This is the body of a bench ammeter; it stands on the table and carries everything else. Datum: middle of the back edge at bench level, x forward, z up. Stay within 95 x 90 mm.

- Meter head, 80 x 64.5 mm, on a face tilted 22.5°. Its axis meets the face at x 47.5, z 28.5, 13 mm above the head's lower edge. A 22 mm cup passes through, with screw bosses reaching 18.4 mm sideways and 11.9 mm up the slope. Four M3 studs, square to the face, at (±28, 10.5) and (±8, 21) from the axis.
- Two terminal posts at x 74.8, y -30 and 0: 8 mm flange seated at z 22.3, 5.5 mm hexagon down to z 13.2, M3 tail to z 3.5. Nuts and lug need 6.85 mm of tail. Torque 0.5 Nm. Provide a third position at y 30 for a later version.
- Circuit board, 25 x 46 mm, top face at z 9.1, centred at x 15.5; ST2.2 screws at y ±19.
- Bottom lid: 2.9 mm tapping screws at (12, ±30) and (76, ±15), meeting at z 4.4.

100,000 a year; tooling must stay simple.

I mould the case upright in ABS, parted at its foot, with 1.8 mm walls and 0.6° of draft. Everything has to leave vertically, yet the head's studs lean 22.5°. They pass through upright slots of 4.6 x 3.6 mm, so no slide is needed. The head's opening, 41 x 23.5 mm, is also cut straight down.

The posts' torque sets the deck. 0.5 Nm puts about 79 N on each flat of the hexagon. In a seat 0.8 mm deep that is 62 MPa, too much for ABS. So the three pockets run 10 mm deep into bosses and narrow from 5.7 to 5.5 mm, closing on the hexagon. If only the lowest 3 mm bears, the pressure is about 17 MPa. The bosses end at z 11.4, which leaves 7.9 mm of tail for the nuts. The third seat stays empty for now, but has the same pocket, flange recess and boss as the other two. In a seat 0.8 mm deep the later post's hexagon would stop 9 mm too high.

Four tall bosses hold the board and the rear of the lid. They are cored from above to keep their walls thin, and the head hides the holes. The board lies against two rails.

The part in CadQuery (millimetres):

```python
"""Case."""

from math import atan2, cos, degrees, hypot, radians, sin, tan
import cadquery as cq

LENGTH, WIDTH, DECK_H, CORNER_R, EDGE_R = 84, 80, 23.5, 1.2, 0.3
SLOPE, SLOPE_X = 22.5, 59.5  # the slope rises backward from this line of the deck
DRAFT = 0.6
RIM_W, FIELD_Z = 2, 23  # the deck is sunk inside a rim
POST_X, POST_PITCH = 74.8, 30
SEAT_AF = 5.7  # takes the post's hexagon, of ISO 4032 M3 size
PANEL_X, PANEL = 67.8, (5, 9.5, 0.2)  # sunk legend panels
WALL, POST_HOLE = 1.8, 3.1
POCKET_L, POST_BOSS_D, POST_BOSS_Z = 10, 9, 11.4  # all three seats run deep, into bosses
OPENING, OPENING_X = (23.5, 41), 46.5  # for the cup and leads of the head
FLOOR_SCREWS = [(x, side * y) for x, y in ((12, 30), (76, 15)) for side in (-1, 1)]
BOSS_Z = 4.4
PILOT_Z = 14
BOARD, BOARD_X, BOARD_Z, BOARD_HOLE_Y = (25, 46, 1.6), 15.5, 7.5, 19
AXIS_UP = 13  # the head's axis, up the slope from the head's lower edge
HEAD_STUDS = [(side * x, y) for x, y in ((28, 10.5), (8, 21)) for side in (-1, 1)]
PILOT_D = 1.9
FLANGE_D = 8
FLANGE_SUNK = 0.7  # the post's flange reaches so far into the deck
SIN, COS = sin(radians(SLOPE)), cos(radians(SLOPE))
HEAD = cq.Plane(
    origin=(SLOPE_X - AXIS_UP * COS, 0, DECK_H + AXIS_UP * SIN), xDir=(0, 1, 0), normal=(SIN, 0, COS)
)
POSTS = [(POST_X, k * POST_PITCH) for k in (-1, 0, 1)]  # the third seat stays empty
BOARD_SCREWS = [(BOARD_X, side * BOARD_HOLE_Y) for side in (-1, 1)]
TALL_BOSSES = FLOOR_SCREWS[:2] + BOARD_SCREWS
BOARD_TOP = BOARD_Z + BOARD[2]


def level(z, x=0, y=0):
    """A horizontal workplane."""
    return cq.Workplane("XY", origin=(x, y, z))


def rounded(length, width, r):
    """A rectangle with rounded corners."""
    return cq.Sketch().rect(length, width).vertices().fillet(r)


def pins(points, d, start, end, draft=DRAFT):
    """Bosses or cored holes along z, d across at start and narrowing toward end."""
    height = abs(end - start)
    cone = cq.Solid.makeCone(
        d / 2,
        d / 2 - height * tan(radians(draft)),
        height,
        cq.Vector(0, 0, 0),
        cq.Vector(0, 0, 1 if end > start else -1),
    )
    return level(start).pushPoints(points).eachpoint(lambda loc: cone.moved(loc), True)


def rib(base, length, width, height, draft=0.5):
    """A rib that stands on the workplane and widens upward, with sharp corners."""
    growth = 2 * height * tan(radians(draft))
    return (
        base.rect(length, width)
        .workplane(offset=height)
        .rect(length + growth, width + growth)
        .loft(ruled=True)
    )


def wedge(inset=0):
    """The body of the case, or the room that lies so far inside it."""
    drop = inset * (DECK_H - FIELD_Z + WALL) / WALL  # a full wall stays under the sunk deck
    knee, deck = SLOPE_X + (drop - inset / COS) / tan(radians(SLOPE)), DECK_H - drop
    back = deck + knee * tan(radians(SLOPE))
    side = (
        cq.Workplane("XZ")
        .polyline([(0, 0), (LENGTH, 0), (LENGTH, deck), (knee, deck), (0, back)])
        .close()
        .extrude(WIDTH, both=True)
    )
    return (
        level(0, LENGTH / 2)
        .placeSketch(rounded(LENGTH - 2 * inset, WIDTH - 2 * inset, CORNER_R - inset / 10))
        .extrude(back + 1, taper=DRAFT)
        .intersect(side)
        .edges()
        .filter(lambda edge: edge.BoundingBox().zmin > 1)
        .fillet(EDGE_R + inset / 10)
    )


def rear_cores():
    """The tall bosses are cored from above, under the head."""
    return pins(TALL_BOSSES, 3.5, 2 * DECK_H, PILOT_Z)


top, under = 2 * DECK_H, FIELD_Z - 2 * WALL

# bosses and their ribs
inside = (
    cq.Workplane("XY")
    .union(pins(FLOOR_SCREWS[:2], 6.8, top, BOSS_Z))
    .union(pins(BOARD_SCREWS, 6.8, top, BOARD_TOP))
    .union(pins(FLOOR_SCREWS[2:], 6.2, FIELD_Z - 1, BOSS_Z))
    .union(pins(POSTS, POST_BOSS_D, FIELD_Z - 1, POST_BOSS_Z))
)
for boss, brace in zip(BOARD_SCREWS, FLOOR_SCREWS):  # the board lies against two rails from below; they are braced sideways
    rail_l = BOARD_X + BOARD[0] / 2 - 2
    rail = rib(level(BOARD_TOP, rail_l / 2, boss[1]), rail_l, 1, top - BOARD_TOP)
    dx, dy = brace[0] - boss[0], brace[1] - boss[1]
    middle = level(BOARD_TOP, boss[0] + dx / 2, boss[1] + dy / 2)
    strut = rib(
        middle.transformed(rotate=(0, 0, degrees(atan2(dy, dx)))), hypot(dx, dy), 1, top - BOARD_TOP
    )
    inside = inside.union(rail).union(strut)
for x, y in FLOOR_SCREWS:
    wall = 0 if x < SLOPE_X else LENGTH
    height = (top if x < SLOPE_X else FIELD_Z - 1) - BOSS_Z - 1
    inside = inside.union(rib(level(BOSS_Z + 1, (x + wall) / 2, y), abs(x - wall), 1.2, height))
inside = inside.intersect(wedge(0.6 * WALL))

case = wedge().cut(wedge(WALL)).union(inside)
case = case.cut(
    level(FIELD_Z, (SLOPE_X + LENGTH) / 2)
    .placeSketch(rounded(LENGTH - SLOPE_X - 2 * RIM_W, WIDTH - 2 * RIM_W, 0.4))
    .extrude(1)
)

# the seats have a corner toward +y, so their plane has its x along the row of posts
seat_plane = cq.Plane(origin=(POST_X, 0, FIELD_Z), xDir=(0, 1, 0), normal=(0, 0, 1))
seat_d = SEAT_AF / cos(radians(30))
case = case.cut(
    cq.Workplane(seat_plane)
    .pushPoints([(y, 0) for _, y in POSTS])
    .polygon(6, seat_d)
    .extrude(-POCKET_L, taper=DRAFT)  # narrows to the post's hexagon, and takes the knob's torque
)
case = case.cut(pins(POSTS, FLANGE_D + 0.2, FIELD_Z, FIELD_Z - FLANGE_SUNK))
case = case.cut(
    level(FIELD_Z)
    .pushPoints([(PANEL_X, y) for _, y in POSTS[1:]])
    .rect(PANEL[0], PANEL[1])
    .extrude(-PANEL[2])
)
case = case.cut(level(0).pushPoints(POSTS).circle(POST_HOLE / 2).extrude(DECK_H))
case = case.cut(level(top, OPENING_X).placeSketch(rounded(*OPENING, 2)).extrude(under - top))

studs = [HEAD.toWorldCoords((x, y, -WALL / 2)) for x, y in HEAD_STUDS]
case = case.cut(
    level(top)
    .pushPoints([(p.x, p.y) for p in studs])
    .slot2D(4.6, 3.6)  # upright slots pass the slanted studs of the head
    .extrude(under - top)
)
case = (
    case.cut(rear_cores())
    .cut(pins(FLOOR_SCREWS[:2], 2.4, BOSS_Z, PILOT_Z))
    .cut(pins(BOARD_SCREWS, PILOT_D - 0.1, BOARD_TOP, PILOT_Z))
    .cut(pins(FLOOR_SCREWS[2:], 2.4, BOSS_Z, FIELD_Z - WALL))
)

result = case
```
